A 112.5 kVA dry-type transformer needs the inner half of each 120 V winding: 13 of its 26 turns, carrying 312.3 A continuously and running on unbroken into the outer half at the coil's side. About the leg's axis it is wound over a former 102 mm wide and over sticks whose faces stand 80 mm to front and rear, with a 31 mm wide start lead along its whole height, centred 30.5 mm left of the axis at the front; outside it, 10 mm sticks at front and rear open a cooling duct. The high-voltage winding round it is 380 mm high and the end supports stand 400 mm apart; a short circuit presses the winding inward with 0.57 MPa, it may average 155 °C, weight and coil width must stay low, and output is 1,800 a year.

Foil suits a winding with few turns and a large current. Each turn is one layer, so neighbouring layers differ by only 120 / 26 = 4.6 V and need little insulation between them. Aluminium is chosen because, at equal resistance, it weighs about half as much as copper.

The foil is 380 x 0.7 mm, or 266 mm², and carries 312.3 / 266 = 1.17 A/mm². It is as high as the high-voltage winding, so its current can spread to match that winding's, which keeps down the thrust along the coil. The 10 mm left at each end is for end insulation.

Thirteen turns take 13 × 0.7 = 9.1 mm. With the layer insulation the build is 10.5 mm. The inside measures 102 x 160 mm, close on the former at the sides and standing on the sticks at front and rear. Leaving ducts out of the sides keeps the coil narrow. The corners grow from a 5 mm radius inside to 15.5 mm outside. Varnish bonds the turns into one wall.

CAD program (FreeCAD, mm):

```python
"""LV inner winding."""

import FreeCAD as App
import Part
from FreeCAD import Vector

LEG_W = 95
STACK = 130
WINDING_H = 380
TUBE_PLAY, TUBE_R, TUBE_T = 1.5, 3, 2
LV_PACKS = (10.5, 10.5)  # the build inside and outside the winding's own duct
DUCT = 10
WEDGE_T = 3


def grown(ring, build):
    """A coil's outline (half width, reach to front and rear, corner radius) after one more build."""
    return tuple(size + build for size in ring)


def ducted(ring):
    """The outline over a row of sticks at front and rear. In the core's windows the turns lie close."""
    return ring[0], ring[1] + DUCT, ring[2]  # one arc from the last stick to the side


TUBE_IN = (LEG_W / 2 + TUBE_PLAY, STACK / 2 + WEDGE_T, TUBE_R)
TUBE_OUT = grown(TUBE_IN, TUBE_T)
LV_IN = ducted(TUBE_OUT)
LV_DUCT = grown(LV_IN, LV_PACKS[0])


def coil_outline(ring):
    half_width, reach, radius = ring
    x, y = half_width - radius, reach - radius
    up = Vector(0, 0, 1)
    outline = Part.Wire([
        Part.makeLine(Vector(-x, -reach, 0), Vector(x, -reach, 0)),
        Part.makeCircle(radius, Vector(x, -y, 0), up, 270, 360),
        Part.makeLine(Vector(half_width, -y, 0), Vector(half_width, y, 0)),
        Part.makeCircle(radius, Vector(x, y, 0), up, 0, 90),
        Part.makeLine(Vector(x, reach, 0), Vector(-x, reach, 0)),
        Part.makeCircle(radius, Vector(-x, y, 0), up, 90, 180),
        Part.makeLine(Vector(-half_width, y, 0), Vector(-half_width, -y, 0)),
        Part.makeCircle(radius, Vector(-x, -y, 0), up, 180, 270),
    ])
    return Part.Face(outline)


def make_sleeve(inside, outside, height):
    outer = coil_outline(outside).extrude(Vector(0, 0, height))
    inner = coil_outline(inside).extrude(Vector(0, 0, height))
    return outer.cut(inner).translated(Vector(0, 0, -height / 2))


result = make_sleeve(LV_IN, LV_DUCT, WINDING_H)
Part.show(result)
```
